- Drives the output wheel of a steering servo; the most heavily loaded pinion in it.
- Datum: the lower seat's face, with heights along the axis.
- Turns on a fixed 1.49 mm hardened pin, between this seat and an upper one at 11.2 mm. Both seats are 3 mm brass bushes.
- Output wheel: hard-anodised aluminium, 37 teeth, module 0.4, shift −0.4, from 0.3 to 5.1 up; centre distance 9.4 mm; ratio 3.7:1.
- A steel wheel, 2 mm thick, drives it and has to be fixed on it from 5.45 up. Its hole is made to suit.
- 0.745 N m at the output when stalled, 125 rpm when free, reversing all the time.
- Greased once, for life. 20,000 a year.

The output's 0.745 N m puts 101 N on these teeth, at a pitch radius of 2 mm. That calls for hard flanks over a tough core: 16MnCr5, hobbed, then thinly case-hardened.

The ratio gives ten teeth. A shift of +0.4 all but removes the undercut and leaves a 3.32 mm root, so 0.9 mm of steel stands round the 1.52 mm bore. The teeth are 5.2 mm long against the wheel's 4.8, so they cover nearly its whole face wherever the gear floats.

Above them the same teeth are turned down to 4.02 mm stubs, 2 mm long, for the driving wheel to press onto. One hobbing pass cuts both, and the stubs carry the torque in shape, not by friction alone.

A 2.3 mm hub runs on to the upper seat and keeps the gear upright on its thin pin. It leaves 0.25 mm of end play. At the bottom, a 0.2 mm collar holds the teeth's ends off the bush.

CAD program (CadQuery, mm):

```python
"""Pinion C. It stands on z = 0, which lies 0.05 above the lower seat's face."""

import math
import cadquery as cq

LEAD_IN = 0.3
BORE_EDGE = 0.15
MESH_F = (0.4, 10, 37, 0.4)
STUB_DEPTH = 0.35
HUB_D = 2.3
THRUST_COLLAR = 0.2
SEAT_C, ROOF_SEAT = 13.35, 24.55
END_PLAY, END_FLOAT = 0.05, 0.2  # room under and over each gear
WHEEL_C_Z, WHEEL_C_FACE = 18.8, 2
BORE = 1.5
PIN_D = BORE - 0.01
GEAR_BORE = PIN_D + 0.03


def toward(centre, distance, angle):
    return (centre[0] + distance * math.cos(math.radians(angle)), centre[1] + distance * math.sin(math.radians(angle)))


def pinion_of(mesh):
    return mesh[0], mesh[1], mesh[3]


def tip_d(module, count, shift):
    return module * (count + 2 + 2 * shift)


def root_d(module, count, shift):
    return module * (count - 2.5 + 2 * shift)


def stub_d(mesh):
    return root_d(*pinion_of(mesh)) + 2 * STUB_DEPTH


PINION_C = (WHEEL_C_Z - SEAT_C - END_PLAY, WHEEL_C_FACE, ROOF_SEAT - END_FLOAT - SEAT_C - END_PLAY)


def teeth(z, module, count, shift):
    """The outline of a spur gear of 20 degrees with a tooth on +x."""
    angle, pitch_r = math.radians(20), module * count / 2
    base_r, root_r, tip_r = pitch_r * math.cos(angle), root_d(module, count, shift) / 2, tip_d(module, count, shift) / 2
    thickness = module * (math.pi / 2 + 2 * shift * math.tan(angle))
    start_r, step = max(base_r, root_r), 360 / count
    middle_r = (start_r + tip_r) / 2

    def half(r):
        roll = math.acos(min(base_r / r, 1))
        return math.degrees(thickness / (2 * pitch_r) + math.tan(angle) - angle - math.tan(roll) + roll)

    def at(r, turn):
        return toward((0, 0), r, turn)

    gear = cq.Workplane("XY", origin=(0, 0, z)).moveTo(*at(root_r, -half(start_r)))
    for turn in (k * step for k in range(count)):
        if start_r > root_r:
            gear = gear.lineTo(*at(start_r, turn - half(start_r)))
        gear = (
            gear.threePointArc(at(middle_r, turn - half(middle_r)), at(tip_r, turn - half(tip_r)))
            .threePointArc(at(tip_r, turn), at(tip_r, turn + half(tip_r)))
            .threePointArc(at(middle_r, turn + half(middle_r)), at(start_r, turn + half(start_r)))
        )
        if start_r > root_r:
            gear = gear.lineTo(*at(root_r, turn + half(start_r)))
        gear = gear.threePointArc(at(root_r, turn + step / 2), at(root_r, turn + step - half(start_r)))
    return gear.close()


def turned(*corners):
    """A ring or plug about the z axis, from its corners as radius and height."""
    return cq.Workplane("XZ").polyline(corners).close().revolve(360, (0, 0), (0, 1))


def bore_through(d, length, edge=BORE_EDGE):
    """A bore with a lead-in at each end."""
    return turned((0, 0), (d / 2 + edge, 0), (d / 2, edge), (d / 2, length - edge), (d / 2 + edge, length), (0, length))


mesh = MESH_F
hub_d = HUB_D
bore = GEAR_BORE

full, stubs, overall = PINION_C
top, stub_r, clear_r = full + stubs, stub_d(mesh) / 2, tip_d(*pinion_of(mesh))

# the teeth are turned down to stubs with a lead-in above the full teeth
stub_relief = turned((stub_r, full), (clear_r, full), (clear_r, top), (stub_r - LEAD_IN, top), (stub_r, top - LEAD_IN))

result = (
    teeth(THRUST_COLLAR, *pinion_of(mesh))
    .extrude(top - THRUST_COLLAR)
    .cut(stub_relief)
    .union(cq.Workplane("XY").circle(hub_d / 2).extrude(overall))
    .cut(bore_through(bore, overall))
)
```
